Where a balancing cylinder hangs on its 50 mm pivot pin, its eye turns on a self-aligning bearing, 50 x 90 x 28 mm. A spacer sits on the pin on each side of the bearing. Distances are from the bearing's side face.

- The next face, of the column or an end cap, is 36 mm away, and the stack is clamped up.
- Only the bearing's inner ring, 63 mm outside, may be touched.
- On one side a circlip reaches in to 76 mm diameter and stands 3 mm out from the bearing. Beyond it the eye's bore is 90 mm.
- On the other side the eye has a slot with two flats, 79 mm apart, as far as 26 mm out.
- The bearing lets the cylinder roll about its own axis, and its accumulators hang to one side with about 25 N·m. The spacer has to hold it upright against the flats.
- One design for both sides; 1,000 a year.

The spacer needs two diameters. Next to the bearing, a nose of 59 mm touches the inner ring alone. It is 6 mm long, so the body behind it stays clear of the circlip, which stands out 3 mm.

The body is 78.4 mm across and lies between the slot's flats with 0.3 mm a side, over 20 mm of length. The flats bear on it at most 40 mm from the bearing's middle, so the cylinder can roll by about 0.3 / 40, or 0.4°, and 25 N·m press with some 600 N. On the circlip's side the same body turns freely in the 90 mm bore.

The bore is 50.06 to slide on the pin, and the length of 36 mm fills the gap. Ductile iron suits it, because the eye's flats rub on it whenever the cylinder swings, and it comes as continuous-cast tube that needs little turning. It is blackened.

The model, in FreeCAD:

```python
"""Pivot spacer."""

import FreeCAD as App
import Part
from FreeCAD import Vector

TAIL_FAR = 250
BALANCER_Y = 300
PIN_D = 50
EYE_BEARING = (50, 90, 28)
EYE_SHOULDER = 79
SPACER_L = BALANCER_Y - EYE_BEARING[2] / 2 - TAIL_FAR


def steps(*runs, lead=0.5):
    """A stepped contour from (diameter, z from, z to), with a lead-in chamfer at both ends; lead is negative in a bore."""
    points = [p for d, a, b in runs for p in ((d / 2, a), (d / 2, b))]
    (r0, z0), (r1, z1) = points[0], points[-1]
    return [(r0 - lead, z0), (r0, z0 + abs(lead)), *points[1:-1], (r1, z1 - abs(lead)), (r1 - lead, z1)]


SPACER_D = 59
outside = steps((SPACER_D, 0, 6), (EYE_SHOULDER - 0.6, 6, SPACER_L))
inside = steps((PIN_D + 0.06, 0, SPACER_L), lead=-0.5)

points = [Vector(r, 0, z) for r, z in outside + inside[::-1]]
profile = Part.Face(Part.makePolygon(points + points[:1]))

result = profile.revolve(Vector(0, 0, 0), Vector(0, 0, 1), 360)
Part.show(result)
```
